A handling arm is balanced by springs in four bores, and in each bore a rod like this pulls a piston against them: 600 a year. Measure from the piston's upper face, where the rod stands and an M16 screw comes up from below. Around the rod is a coil spring, 466 mm long as fitted, with a 49.5 mm bore; long and soft as it is, it needs guiding from inside. The rod leaves through a bronze bush of 32 mm bore, from 444 to 490, and ends in a crosshead's 32 mm socket, from 503 to 563, where another M16 screw holds it. The rod travels up 184 mm and must then stop positively against the bush. It pulls up to 6.4 kN, slides at every move of the arm, and its upper end is out in the dust.

The pull is no trouble: around an M16 thread, 6,400 N on 597 mm² is 11 MPa. Guiding, sliding and stopping shape the rod.

It is turned from 42CrMo4 in two diameters. The lower 260 mm are 46.5 thick, which leaves 1.5 mm all round inside the spring and keeps it from bowing. The step at 260 is also the stop: it stands 184 mm below the bush, exactly the travel allowed.

The upper 303 mm are 31.88 thick, with 0.12 mm of play in the bush, less the 0.05 by which that closes when it is pressed in. The same diameter slides into the crosshead's socket, so there is no further step. The rod is hard chromed, since dust settles on the part that slides back through the bush.

Both ends have M16 threads 36 mm deep. The rod can therefore be put in from one end and get its crosshead last.

The part in build123d (millimetres):

```python
"""Pull rod."""

import math
from collections import namedtuple
from build123d import *

ARM = 1050
LEAN = 19
STOCK = 3  # machining stock on castings
LEAD = 0.6  # the chamfer that leads into a bore or onto a spigot
PITCH = {3: 0.5, 4: 0.7, 5: 0.8, 6: 1, 8: 1.25, 10: 1.5, 12: 1.75, 16: 2, 20: 2.5, 24: 3}
CLEAR = {3: 3.4, 4: 4.5, 5: 5.5, 6: 6.6, 8: 9, 10: 11, 12: 13.5, 16: 17.5, 20: 22, 24: 26}
SUNK_HEAD = 2.24  # of a countersunk screw, in diameters
KEYS = {20: (6, 6, 3.5), 24: (8, 7, 4), 35: (10, 8, 5), 38: (10, 8, 5), 40: (8, 7, 4)}  # shaft: width, height, depth of seat; the 40 shaft is hollow, so its key is small
CLOCK = 18  # the shoulder motors and the balancers' pins lean forward by this
PIVOT_R = 195
BARREL_FROM = 236
BARREL_TO = 730
PULL_ROD_D = 32
PISTON_T = 24
PISTON_GAP = 4
STROKE = 184
INNER_SPRING = (8, 65.5, 27.5, 585)
SPRING_BORE = INNER_SPRING[1] - 2 * INNER_SPRING[0]
CROSSHEAD_BELOW = 88
ADD = Mode.ADD
CUT = Mode.SUBTRACT
X, Y, Z = Vector(1, 0, 0), Vector(0, 1, 0), Vector(0, 0, 1)


def facing(way, x=0, y=0, z=0):
    """The plane through a point that looks this way. Its x is X, or Y if it looks along X."""
    return Plane((x, y, z), x_dir=Y if abs(way.X) > 0.5 else X, z_dir=way)


def polar(r, angle):
    return r * math.cos(math.radians(angle)), r * math.sin(math.radians(angle))


def outline(points, radius=0):
    """A face through the points; a third number, or else radius, rounds that corner, as far as its sides allow."""
    corners, count = [Vector(p[0], p[1]) for p in points], len(points)
    ways = [(corners[(k + 1) % count] - c).normalized() for k, c in enumerate(corners)]
    halves = [math.acos(max(-1, min(1, ways[k - 1].dot(ways[k])))) / 2 for k in range(count)]
    wanted = [(p[2] if len(p) > 2 else radius) * math.tan(h) for p, h in zip(points, halves)]
    share = [min(1, 0.98 * (corners[(k + 1) % count] - c).length / (wanted[k] + wanted[(k + 1) % count] + 1e-9)) for k, c in enumerate(corners)]
    backs = [w * min(share[k - 1], share[k]) for k, w in enumerate(wanted)]
    edges = []
    for k, c in enumerate(corners):
        start, end, after = c - ways[k - 1] * backs[k], c + ways[k] * backs[k], (k + 1) % count
        if backs[k] > 1e-6:
            edges.append(Edge.make_tangent_arc(start, ways[k - 1], end))
        edges.append(Edge.make_line(end, corners[after] - ways[k] * backs[after]))
    face = Face(Wire(edges))
    return face if face.normal_at().Z > 0 else -face


def slab(plane, shape, z0, z1, mode=ADD, radius=0):
    """An outline or a sketch on a plane, extruded from z0 to z1."""
    face = outline(shape, radius) if isinstance(shape, list) else shape
    extrude(plane.offset(z0) * face, z1 - z0, dir=plane.z_dir, mode=mode)


def turned(profile, plane=Plane.XY, mode=ADD):
    """Points (diameter, z), revolved about the plane's normal; a third number rounds that corner."""
    half = outline([(p[0] / 2, *p[1:]) for p in profile])
    revolve(plane * (Plane.XZ * half), Axis(plane.origin, plane.z_dir), mode=mode)


Seat = namedtuple("Seat", "plane d depth inner over boss", defaults=(0, 0, STOCK + 1, 0))  # a face, recess or bore; its floor ends at `inner`, or at a `boss`
Holes = namedtuple("Holes", "plane at d depth kind", defaults=("plain",))  # plain, through, flat, countersunk (d is the screw's), reamed (short of the point), pinned (to the point), tapped, gland (pitch 1.5), tooling
Lead = namedtuple("Lead", "plane d spigot", defaults=(False,))  # the chamfer at the mouth of a bore, or on the end of a spigot


def tapped(plane, at, size, depth, through=False):
    return Holes(plane, at, size, depth + 2 * PITCH[size] * through, "tapped")


def pilot_depth(holes):
    return holes.depth + 3 * PITCH[holes.d]


def cutters(feature):
    """What a feature takes away."""
    if isinstance(feature, Seat):
        top, high = feature.plane.offset(-feature.depth), feature.depth + feature.over
        cut = Solid.make_cylinder(feature.d / 2, high, top)
        return [cut.cut(Solid.make_cylinder(feature.boss / 2, high, top)) if feature.boss else cut]
    if isinstance(feature, Lead):
        r, out = feature.d / 2, -1 if feature.spigot else 1
        edge = outline([(r + out * (LEAD + 0.2), 0.2), (r - out * 0.2, 0.2), (r - out * 0.2, -LEAD - 0.2)])
        return [Solid.revolve(Plane.XZ * edge, 360, Axis.Z).moved(feature.plane.location)]
    r, depth = feature.d / 2, feature.depth
    profile = [(0, 1), (r, 1), (r, -depth), (0, -depth)]
    if feature.kind == "tapped":
        core, end = r - PITCH[feature.d] / 2, pilot_depth(feature)
        profile[3:] = [(core, -depth), (core, -end), (0, -end - 0.6 * core)]
    elif feature.kind == "reamed":
        profile[3:] = [(r - 0.15, -depth), (r - 0.15, -depth - 0.6), (0, -depth - 0.6 - 0.6 * r)]
    elif feature.kind == "pinned":
        profile[3:] = [(r - 0.15, -depth), (0, -depth - 0.6 * (r - 0.15))]
    elif feature.kind == "plain":
        profile[3] = (0, -depth - 0.6 * r)
    elif feature.kind == "countersunk":
        head, r = SUNK_HEAD * r, CLEAR[feature.d] / 2
        profile[1:3] = [(head + 1, 1), (r, r - head), (r, -depth)]
    hole = Solid.revolve(Plane.XZ * outline(profile), 360, Axis.Z)
    return [hole.moved(feature.plane.location * Pos(x, y)) for x, y in feature.at]


def machine(features):
    """Cuts the seats and their chamfers one by one, then the counterbores, then the holes."""
    for feature in features:
        if not isinstance(feature, Holes):
            add(cutters(feature), mode=CUT, clean=False)
    for sunk in (True, False):
        if holes := [cutter for f in features if isinstance(f, Holes) and sunk == (f.kind in ("flat", "plain")) for cutter in cutters(f)]:
            add(holes, mode=CUT, clean=False)


PIVOT = Vector(*polar(PIVOT_R, 90 + CLOCK))
ELBOW = Vector(*polar(ARM, 90 + LEAN))
BALANCER_L = (ELBOW - PIVOT).length
PISTON_TOP = BARREL_FROM + PISTON_GAP + PISTON_T
SPRING_L = BARREL_TO - PISTON_TOP
CROSSHEAD_SOCKET = 60
Round = namedtuple("Round", "outside bore features keys grooves fillets", defaults=((), (), (), (), ()))  # keys: (shaft diameter, z of the middle, length); fillets: (diameter, z, radius)


def is_seat(d):
    """A shaft's seats are a little over a whole size."""
    return 0.005 < d % 1 < 0.07


def steps(z0, *lengths, chamfer=1):
    """Diameters that follow one another from z0, as (diameter, z where it ends), with a chamfer at both ends and a lead-in onto each seat; a negative chamfer for a bore."""
    points, z = [], z0
    for (before, _), (d, end), (after, _) in zip(lengths[:1] + lengths, lengths, lengths[1:] + lengths[-1:]):
        up, down = (chamfer > 0 and is_seat(d) and d > other + 2 for other in (before, after))
        points += [(d - 1, z), (d, z + 0.5)] if up else [(d, z)]
        points += [(d, end - 0.5), (d - 1, end)] if down else [(d, end)]
        z = end
    (d0, _), (d1, _), c = points[0], points[-1], abs(chamfer)
    return [(d0 - 2 * chamfer, z0), (d0, z0 + c), *points[1:-1], (d1, z - c), (d1 - 2 * chamfer, z)] if c else points


def round_profile(piece):
    (_, z0), (_, z1) = piece.outside[0], piece.outside[-1]
    rounded = {corner[:2]: corner for corner in piece.fillets}
    return [*(rounded.get(p, p) for p in piece.outside), *(piece.bore[::-1] or [(0, z1), (0, z0)])]


def cut_grooves(grooves):
    for mouth, floor, z0, z1 in grooves:
        air = mouth + math.copysign(1, mouth - floor)
        turned([(floor, z0), (air, z0), (air, z1), (floor, z1)], mode=CUT)


def keyseats(keys):
    for d, z, length in keys:
        width, _, deep = KEYS[d]
        with BuildSketch() as slot:
            SlotOverall(length, width)
        slab(Plane((d / 2 - deep, 0, z), Z, X), slot.sketch, 0, 20, CUT)


RUNNING = 0.12  # of a pin in a bush, which closes by 0.05 when it is pressed in
PULL_ROD_TOP = BALANCER_L - CROSSHEAD_BELOW + CROSSHEAD_SOCKET - PISTON_TOP
PULL_ROD = Round(steps(0, (SPRING_BORE - 3, SPRING_L - 22 - STROKE), (PULL_ROD_D - RUNNING, PULL_ROD_TOP)), (), [tapped(facing(-Z), [(0, 0)], 16, 36), tapped(facing(Z, z=PULL_ROD_TOP), [(0, 0)], 16, 36)])
piece = PULL_ROD

with BuildPart() as part:
    turned(round_profile(piece))
    cut_grooves(piece.grooves)
    keyseats(piece.keys)
    machine(piece.features)

result = part.part
```
